- Two of these step a talking cube back and forward; one is fitted upside down. 20,000 a year.
- Datum: the key's axis and the front face of the circuit board behind it.
- Tactile switch on the axis: 6.2 mm square, top at 5.2, 1.2 N. It makes after 0.5 mm and must not go beyond 1.3.
- Housing: outer face at 6.9, opening 23.2 mm square with 3.3 mm corners. Ribs beside the opening, from 11.6 to 12.45 off the axis, have their rear faces at 4.2.
- The next key is 27.5 mm above or below.
- Board: 1.6 thick, with slots 6.9 wide and 2.4 high centred 10.45 above and below the axis; 3.5 mm is free behind it.
- The key must stay on the board during assembly.
- Loads: 50 N push anywhere, 90 N pull.
- Its direction must be felt in the dark.

A press at a corner must still switch, and a hard press must spare the switch. The ABS cap therefore has a short plunger on the switch and two legs close beside it, which land on the board after 1.2 mm. Pressed at one side, the key rocks on its far flange, and its middle moves 1.2 x 12.2 / 17.35 = 0.84 mm, well past 0.5. A 50 N push is worst at the cap's upper or lower edge, 11.2 mm off the axis, near a corner: it loads the near leg by lever with up to 50 x 24.0 / 14.3 = 84 N, which is 84 / 3.4 = 25 MPa, about 60 % of what ABS yields at.

The flange, 24.4 x 25.6 mm, overlaps the ribs by 0.6 mm a side and holds the key in the housing.

Two hooks snap through the board's slots. Each bends 0.65 mm over 5.9 mm of length, a strain of about 3 %, once. Pressed in its middle, the key leaves them free. Pressed at its upper or lower edge, it sends the near hook's tip back 1.2 x 24.1 / 14.3 = 2.0 mm before a leg lands. The tips therefore reach only 1.3 mm behind the board, which leaves 3.5 - 1.3 = 2.2 mm free; tips 0.4 mm longer would strike 0.2 mm too early. Such short tips make the barbs' ramps steep, 1 mm over 0.9, so the key needs a firm push to snap on.

The cap is 22.6 mm square and stands 3.4 mm proud. Its arrow is sunk 0.7 mm, so a finger can read it.

The part in FreeCAD (millimetres):

```python
"""Key. The flange's front lies at z = 0, and the arrow points along +Y."""

import FreeCAD as App
import Part
from FreeCAD import Vector
from math import radians, tan

DRAFT = 1
FINE_DRAFT = 0.5  # polished cores, ribs and bores
RIB = 1.3
ROOT_R = 0.5  # at the roots of bosses and walls
PLAY = 0.3  # a side, round the controls
SIDE = 90
HALF = SIDE / 2
KEY = 22.6
KEY_R = 3
KEY_PROUD = 3.4
KEY_EDGE_R = 1
ARROW_W, ARROW_H, ARROW_FOOT, ARROW_DEPTH, ARROW_R = 15, 17, 1.4, 0.7, 0.3
KEY_TRAVEL, KEY_WALL, KEY_TOP = 1.2, 1.5, 2
LANDING_X = 42.3
FLANGE_W, FLANGE_H, FLANGE_T, PLUNGER_W, KEY_LEG_PITCH, KEY_LEG_L = 24.4, 25.6, 1.2, 5, 9, 3
HOOK_W, HOOK_T, HOOK_BARB, HOOK_TIP, HOOK_NOTCH_W = 5, 1.05, 1, 1.2, 7.4
FIT = 0.1
SWITCH_H = 5.2
PCB_T = 1.6
KEY_BOARD_X = 36.5
KEY_FACE = HALF + KEY_PROUD - LANDING_X
KEY_STOP = KEY_BOARD_X + PCB_T + KEY_TRAVEL - LANDING_X
KEY_CATCH = KEY_BOARD_X - FIT - LANDING_X


def lean(height, angle=FINE_DRAFT):
    return height * tan(radians(angle))


def rectangle(w, h, x=0):
    """The corners of a rectangle centred on (x, 0), anticlockwise."""
    return [Vector(x - w / 2, -h / 2, 0), Vector(x + w / 2, -h / 2, 0),
            Vector(x + w / 2, h / 2, 0), Vector(x - w / 2, h / 2, 0)]


def outline(points, z, r=0, inset=0):
    """A wire at height z through anticlockwise points, with corners of radius r, then moved inwards by inset."""
    lift = Vector(0, 0, z)
    corners = []
    for i, p in enumerate(points):
        before = (p - points[i - 1]).normalize()
        after = (points[(i + 1) % len(points)] - p).normalize()
        n0 = Vector(-before.y, before.x, 0)
        n1 = Vector(-after.y, after.x, 0)
        inwards = (n0 + n1) * (1 / (1 + n0.dot(n1)))
        if r:
            centre = p + inwards * r + lift
            middle = (n0 + n1).normalize()
            corners.append([centre - n * (r - inset) for n in (n0, middle, n1)])
        else:
            corners.append([p + inwards * inset + lift])
    edges = []
    for i, corner in enumerate(corners):
        edges.append(Part.LineSegment(corners[i - 1][-1], corner[0]).toShape())
        if r:
            edges.append(Part.Arc(*corner).toShape())
    return Part.Wire(edges)


def drafted(points, z, end, angle, r=0):
    """A solid from height z to end that narrows on its way."""
    return Part.makeLoft([outline(points, z, r), outline(points, end, r, lean(abs(end - z), angle))], True, True)


roof = KEY_FACE - KEY_TOP
key = drafted(rectangle(KEY, KEY), 0, KEY_FACE, DRAFT, KEY_R)
key = key.makeFillet(KEY_EDGE_R, [e for e in key.Edges if abs(e.CenterOfMass.z - KEY_FACE) < FIT])
x, y = ARROW_W / 2, ARROW_H / 2
arrow = [Vector(-x, -y, 0), Vector(x, -y, 0), Vector(x, ARROW_FOOT - y, 0), Vector(0, y, 0), Vector(-x, ARROW_FOOT - y, 0)]
arrow = [p + Vector(0, ARROW_R, 0) for p in arrow]
key = key.cut(drafted(arrow, KEY_FACE, KEY_FACE - ARROW_DEPTH, 10, ARROW_R))

# Flange and hollow
flange = Part.Face(outline(rectangle(FLANGE_W, FLANGE_H), -FLANGE_T, KEY_R)).extrude(Vector(0, 0, FLANGE_T))
flange = flange.cut(Part.makeBox(HOOK_NOTCH_W, FLANGE_H + 2, FLANGE_T + 2,
                                 Vector(-HOOK_NOTCH_W / 2, -FLANGE_H / 2 - 1, -FLANGE_T - 1)))
key = key.fuse(flange).removeSplitter()
inside = KEY - 2 * KEY_WALL
key = key.cut(drafted(rectangle(inside, inside), -FLANGE_T, roof, DRAFT, KEY_R - KEY_WALL)).removeSplitter()
key = key.makeFillet(ROOT_R, [e for e in key.Edges if abs(e.CenterOfMass.z - roof) < FIT])

# Plunger, and a leg close on each side of the switch: a key that rocks on its flange has moved over 0.8 in its middle when one lands
a, b, c = KEY_LEG_PITCH / 2, RIB / 2, PLUNGER_W / 2
cross = [Vector(px, py, 0) for px, py in (
    (a, -b), (a, b), (b, b), (b, c), (-b, c), (-b, b),
    (-a, b), (-a, -b), (-b, -b), (-b, -c), (b, -c), (b, -b))]
plunger = drafted(cross, roof, KEY_BOARD_X + PCB_T + SWITCH_H - LANDING_X, DRAFT)
legs = [drafted(rectangle(RIB, KEY_LEG_L, px), roof, KEY_STOP, FINE_DRAFT) for px in (-a, a)]

# Two hooks keep the key on its board until the board is in the housing; their tips are short, so that a press at an edge doesn't drive one into what lies behind the board
edge, tip = KEY / 2, KEY_CATCH - HOOK_TIP
profile = [(edge, 0), (edge - HOOK_T, 0), (edge - HOOK_T + lean(-tip, DRAFT), tip), (edge, tip), (edge + HOOK_BARB, KEY_CATCH - PLAY),
           (edge + HOOK_BARB, KEY_CATCH), (edge + lean(-KEY_CATCH), KEY_CATCH), (edge, 0)]
hook = Part.Face(Part.makePolygon([Vector(-HOOK_W / 2, py, pz) for py, pz in profile])).extrude(Vector(HOOK_W, 0, 0))
hooks = [hook, hook.mirror(Vector(0, 0, 0), Vector(0, 1, 0))]

result = key.multiFuse([plunger] + legs + hooks).removeSplitter()
Part.show(result)
```
